This board ties a dining table base together and carries the dining top. Positions are from its centre, x along the table, in mm.

- It rests on two column walls, 15 thick and 510 long, at x ±37.5, and on eight uprights, 25 × 60 (60 across), at x ±222.5, ±286.5, ±350.5 and ±414.5.
- 3.5 × 40 screws (7 heads) go down at least 25 into pilots: at y ±16 in each upright, y ±160 in each wall.
- 8 mm dowels stand 10 out of the walls at y ±192.
- Tops of 1200 × 800 or 1600 × 900 lie flat on it and hide it. Fourteen 4 × 25 countersunk screws (8 heads) hold them from below, at most 12 deep.
- Load: 800 N spread, sagging under 3.
- Knees may touch it from below.
- 3,000 a year, cheap and light.

The screws fix the thickness. Through 15 mm of board, a 25 mm screw goes 10 into the dining top, and a 40 mm screw still enters the uprights by more than 25.

MDF suits a wide painted panel. At 1120 × 590 it stays 40 inside the small top's ends and 105 inside its sides. The longest sideways overhang is 265, from an upright's edge. A 15 mm strip that long, under 800 N spread over the board, sags about 1 mm. The corners will sag more, so that needs a test.

All 34 screw holes have 8 mm countersinks. The 7 mm heads on the upper face therefore lie 0.5 below it, and the dining top sits flat. The fourteen holes from below spread out to x ±528 and y ±224, clear of walls and uprights so that a screwdriver reaches them. Dowel sockets 11 deep leave a 4 mm skin.

The router trims the panel and rounds its corners and lower edges to 1 mm; the upper edges are covered. It is painted, then drilled from both faces.

CAD program (CadQuery, mm):

```python
"""Sub-top. Ties column and slats together; the dining top is screwed to it from below."""

import cadquery as cq

THIN, THICK = 15, 25
TOP_L, TOP_W = 1120, 590
STRIP_W = 60
RAIL_L = 382
SLATS = 4
BLOCK = 165
EDGE_R = 1  # on the edges that knees may meet
DOWEL_D = 8
SHORT_CLEAR = 4
MOUNT_CLEAR = 5  # for the 4 x 25 countersunk screws of the dining top
TOP_SINK = 8  # countersinks in both faces of the sub-top
SINK_ANGLE = 90
FACE_SOCKET = 11
PAIR = 32  # between the two screws in the head of a slat, as the uprights are called here
COLUMN_SCREW_Y = 160
MOUNT_END_X, MOUNT_MID_X, MOUNT_Y = 528, 224, 224
MOUNT_INNER_X, MOUNT_INNER_Y = 180, 112
COLUMN_DOWEL_Y = 192
COLUMN_X = STRIP_W / 2 + THIN  # outer face of the column
SLAT_PITCH = (RAIL_L - BLOCK - THICK) / (SLATS - 1)
SLAT_XS = [BLOCK + THICK / 2 + i * SLAT_PITCH for i in range(SLATS)]  # from the column's outer face


def both(offset, middle=0):
    return [middle - offset, middle + offset]


def spots(xs, ys):
    """A grid of hole mouths on one face."""
    return [(x, y) for x in xs for y in ys]


TOP_SCREWS = (spots(sorted(x for along in SLAT_XS for x in both(COLUMN_X + along)), both(PAIR / 2))
              + spots(both(COLUMN_X - THIN / 2), both(COLUMN_SCREW_Y)))
TOP_SOCKETS = spots(both(COLUMN_X - THIN / 2), both(COLUMN_DOWEL_Y))
TOP_MOUNTS = (spots(both(MOUNT_END_X), [-MOUNT_Y, 0, MOUNT_Y])
              + spots(both(MOUNT_MID_X), both(MOUNT_Y))
              + spots(both(MOUNT_INNER_X), both(MOUNT_INNER_Y)))

top = (
    cq.Workplane("XY")
    .box(TOP_L, TOP_W, THIN, centered=(True, True, False))
    .edges("|Z or <Z").fillet(EDGE_R)  # the dining top covers the upper edges
    .faces(">Z").workplane(origin=(0, 0, THIN))
    .pushPoints(TOP_SCREWS).cskHole(SHORT_CLEAR, TOP_SINK, SINK_ANGLE)
    .faces("<Z").workplane(origin=(0, 0, 0))
    .pushPoints(TOP_MOUNTS).cskHole(MOUNT_CLEAR, TOP_SINK, SINK_ANGLE)
    .faces("<Z").workplane(origin=(0, 0, 0))
    .pushPoints(TOP_SOCKETS).hole(DOWEL_D, FACE_SOCKET)
)

result = top
```
